Two tapered roller bearings on a crank need a preload of 1 kN, and this piece sets it. It lies in a bore of 47 mm, between the back of the upper bearing's outer ring and a circlip in that bore.

The ring's back face reaches from 38.2 mm to 47 mm in diameter; the rollers and the turning inner ring lie inside that. The gap up to the circlip is nominally 2 mm. It changes from one reducer to the next with the bearings' widths, so the piece has to be matched to the measured gap.

It stands still, in oil, and must not wear or settle. Under load the tapered rollers push the ring outward; allow 15 kN for an emergency stop. The circlip goes in after it from the same side. Three are used in each robot reducer, 9,000 a year.

A flat ring is all the job needs. Its outside of 46.6 mm drops into the 47 mm bore with 0.2 mm all round. The bore of 39 mm stays just outside the inner edge of the bearing ring, so nothing reaches towards the rollers.

That leaves 511 mm² of face. The circlip is narrower and covers only about half of it, some 260 mm², so 15 kN puts about 58 MPa on the ring there, which is still little for spring steel. Hardness matters more than strength, because a soft ring would bed in under the circlip and lose the preload.

So the ring is blanked from strip that is already hard, spring steel, with no heat treatment to warp it. At 9,000 a year a small blanking tool pays. The rings are tumbled to take off the burr, then ground on both faces to the thickness that the measured gap asks for, nominally 2 mm.

CAD program (CadQuery, mm):

```python
"""Crank spacer."""

import cadquery as cq

TAPER_OD = 47
SPACER_T = 2  # nominal; ground to set the preload
SPACER_PLAY = 0.2


def flat_ring(bore, outside, thickness):
    return (
        cq.Workplane("XY")
        .circle(outside / 2)
        .circle(bore / 2)
        .extrude(thickness)
    )


CRANK_SPACER = (39, TAPER_OD - 2 * SPACER_PLAY, SPACER_T)

result = flat_ring(*CRANK_SPACER)
```
